- Drives the rotor gear of a toy quadcopter from a small electric motor.
- The datum is the motor's axis, with z = 0 at the deck's upper face.
- Motor shaft: plain steel, 1.0 mm, ending at z 4.5.
- Mating wheel: acetal, 28 teeth, module 0.35 mm, 20° pressure angle, no profile shift. Its axis is 6.7 mm away and its teeth span z 0.5 to 2.5.
- The rotor must turn 3.1 times slower than the motor.
- Motor and pinion enter together from below; the pinion passes through a 5.4 mm hole in the deck.
- Torque is about 1.2 mN·m at full throttle and 2.4 mN·m with the rotor blocked. Speed is up to 39,000 rpm.
- The gears run in the open, indoors, without grease.
- Yearly need: 200,000.

28 / 3.1 gives nine teeth. At 200,000 a year they are injection moulded, in PA6, since unlike plastics wear better together than acetal on acetal.

Nine teeth are thin at the root, so the profile is shifted outward by 0.4 module. That thickens each tooth at the pitch circle from 0.55 to 0.65 mm. A blocked rotor puts 2.4 / 1.575 = 1.5 N on a tooth, about 9 MPa over the 2 mm face. The tips measure 4.1 mm across and pass the 5.4 mm hole.

The pinion is 3.9 mm long, nearly twice what the wheel needs, to gain grip on the shaft. The bore is 0.99 mm with three flats that stand 0.045 mm into the shaft's outline. They crush as it is pressed on and still hold if the bore comes out large. A cone at the foot leads the shaft in.

The part in CadQuery (millimetres):

```python
"""Pinion. Three flats in its bore crush as it is pressed on, and still grip where the bore comes out large"""

import math
import cadquery as cq

GAP = 0.1
MODULE = 0.35
PINION_TEETH = 9
PINION_SHIFT = 0.4
PINION_DEPTHS = (1.3, 1.1)
MOTOR_SHAFT_D = 1
PINION_FACE = 3.9
PINION_PRESS = 0.01
PINION_CRUSH = 0.09


def turned(profile):
    """A solid of revolution about z from points (r, z)."""
    return cq.Workplane("XZ").polyline(profile).close().revolve(360, (0, 0), (0, 1))


def gear_outline(teeth, depths, shift=0):
    """Involute teeth of 20 degrees, with a tooth on +x."""
    pitch, pressure = MODULE * teeth / 2, math.radians(20)
    base, root, tip = pitch * math.cos(pressure), pitch - MODULE * depths[1], pitch + MODULE * depths[0]

    def half_tooth(r):
        roll = math.acos(min(base / r, 1))
        return (math.pi / 2 + 2 * shift * math.tan(pressure)) / teeth + math.tan(pressure) - pressure - math.tan(roll) + roll

    def at(r, turn):
        return r * math.cos(turn), r * math.sin(turn)

    start, step = max(base, root + 0.1), 2 * math.pi / teeth
    half = (start + tip) / 2
    outline = cq.Workplane("XY").moveTo(*at(start, -half_tooth(start)))
    for middle in (k * step for k in range(teeth)):
        outline = (
            outline
            .threePointArc(at(half, middle - half_tooth(half)), at(tip, middle - half_tooth(tip)))
            .lineTo(*at(tip, middle + half_tooth(tip)))
            .threePointArc(at(half, middle + half_tooth(half)), at(start, middle + half_tooth(start)))
        )
        following = at(start, middle + step - half_tooth(start))
        if start - root > 0.15:
            outline = (
                outline
                .lineTo(*at(root, middle + 0.33 * step))
                .lineTo(*at(root, middle + 0.67 * step))
                .lineTo(*following)
            )
        else:
            outline = outline.threePointArc(at(root, middle + step / 2), following)
    return outline.close()


bore, flats = (MOTOR_SHAFT_D - PINION_PRESS) / 2, (MOTOR_SHAFT_D - PINION_CRUSH) / 2
shaft_hole = (
    cq.Workplane("XY")
    .circle(bore)
    .extrude(PINION_FACE)
    .intersect(cq.Workplane("XY").polygon(3, 4 * flats).extrude(PINION_FACE))
)
pinion = (
    gear_outline(PINION_TEETH, PINION_DEPTHS, PINION_SHIFT)
    .extrude(PINION_FACE)
    .cut(shaft_hole)
    .cut(turned([(0, 0), (MOTOR_SHAFT_D / 2 + GAP, 0), (flats - 0.05, 0.4), (0, 0.4)]))
)

result = pinion
```
